- Job: seal the joint between two CF50 vacuum flanges, once per fitting, either way up.
- Datum: the joint axis and the plane where the flange faces meet.
- Recess in each flange: 61.8 mm diameter, +0.2/-0. It must centre the ring.
- Knife tips: one each side on a 55.9 ±0.1 mm circle, 0.65 mm from the datum plane when closed. They slope at 20° on the air side; the steel is austenitic stainless, about 160 HV, and must stay sharp.
- Tube bore to keep clear: 48 mm.
- Closing force available: 160 kN in all. Pressure difference: 1 bar.
- Environment: 1e-11 mbar inside, or nitrogen, argon or hydrogen; -196 to 400 °C.
- Making: 20,000 a year in a small machine shop, with at most 1,000 dollars of tooling, at low metal cost and with one hand loading at most.

With the flanges closed, the knife tips stand 1.3 mm apart. A 2.0 mm ring is therefore bitten 0.35 mm on each face, which I estimate takes 104 kN of the 160 kN available.

Oxygen-free copper expands much like stainless steel, stands the bake and does not crack in hot hydrogen. Quarter-hard, at 65 to 85 HV, it yields before the knife does.

The rim is 61.6 mm, so it drops into the smallest recess with 0.2 mm of play, and its 0.3 mm radii lead it in. The 52 mm bore clears the tube and leaves 1.65 mm of flat inside the knife circle. Its 0.3 mm bevels keep burrs out of the vacuum. Both sides are the same, so it cannot be fitted upside down.

It is turned from drawn tube, which wastes far less copper than solid bar and needs no die. One reloading finishes the back. The turning lines follow the seal and do not run straight across it.

CAD program (CadQuery, mm):

```python
"""Gasket. Z = 0 is its underside, 1 mm below the plane where the flange faces meet."""

import cadquery as cq

OUTSIDE_D = 61.6  # ISO 3669 CF50 gasket, 61.7 +0/-0.2: centres in the flange's recess of 61.8
THICKNESS = 2.0  # ISO 3669, 2 +-0.1: each knife edge bites 0.35 when the flanges meet
BORE_D = 52.0  # on the vacuum side; the standard leaves it to the maker
RIM_RADIUS = 0.3  # leads the ring into the recess
BORE_CHAMFER = 0.3  # at 45 degrees: no burr faces the vacuum

gasket = (
    cq.Workplane("XY")
    .circle(OUTSIDE_D / 2)
    .circle(BORE_D / 2)
    .extrude(THICKNESS)
    # It fits either way up: the underside has the same edges as the top
    .edges(cq.selectors.RadiusNthSelector(0))
    .chamfer(BORE_CHAMFER)
    .edges(cq.selectors.RadiusNthSelector(-1))
    .fillet(RIM_RADIUS)
)

result = gasket
```
